- Job: hold the lower end of an upright steering head tube between the two flanks of a glass lifter's tail beam. A second plate, 135 mm higher, holds the upper end.
- Datum: the head tube's axis.
- Head tube: 110 mm outside.
- Flanks: inner faces 78 to the left and right.
- Two bars of 40 mm run across at the same level, centred 108 ahead and 116 behind.
- Load: a sideways or lengthwise knock of 3 kN at the tyres' tread, about 560 below this part. Through the 135 mm between the two it arrives here as 3 × 694 / 135 = 15 kN.
- Surroundings: road dirt and water from the wheels below.
- Quantity: 150 a year.

Flat laser-cut plate of S355, 12 mm thick, welded to the tube and to both flanks.

The width follows from the flanks: 156 mm. The length is mine to choose, and the bars limit it. Their near faces are 88 mm ahead of the axis and 96 mm behind. At 160 mm, centred on the tube, the plate stops 8 and 16 mm short of them.

That length also gives each flank a 160 mm weld. A lengthwise knock of 15 kN then shears the plate beside each flank with 15,000 / (2 × 160 × 12) = 4 MPa.

The hole is 110.4 mm, so the tube slides through and stands square before it is welded. About 23 mm of plate is left beside the tube and 25 mm before and behind it.

The part in CadQuery (millimetres):

```python
"""Tail web: x points to the rear, and the head tube's axis stands at x = 1620, y = 0, not at the origin."""

import cadquery as cq

PLATE = 12
WELD_PLAY = 0.4
WHEELBASE = 1620
TAIL_HALF = 90
HEAD_TUBE_D = 110

front = WHEELBASE - 80
end = WHEELBASE + 80

plate = (
    cq.Workplane("XY")
    .center((front + end) / 2, 0)
    .rect(end - front, 2 * (TAIL_HALF - PLATE))
    .extrude(PLATE)
    .cut(
        cq.Workplane("XY")
        .center(WHEELBASE, 0)
        .circle((HEAD_TUBE_D + WELD_PLAY) / 2)
        .extrude(PLATE)
    )
)

result = plate
```
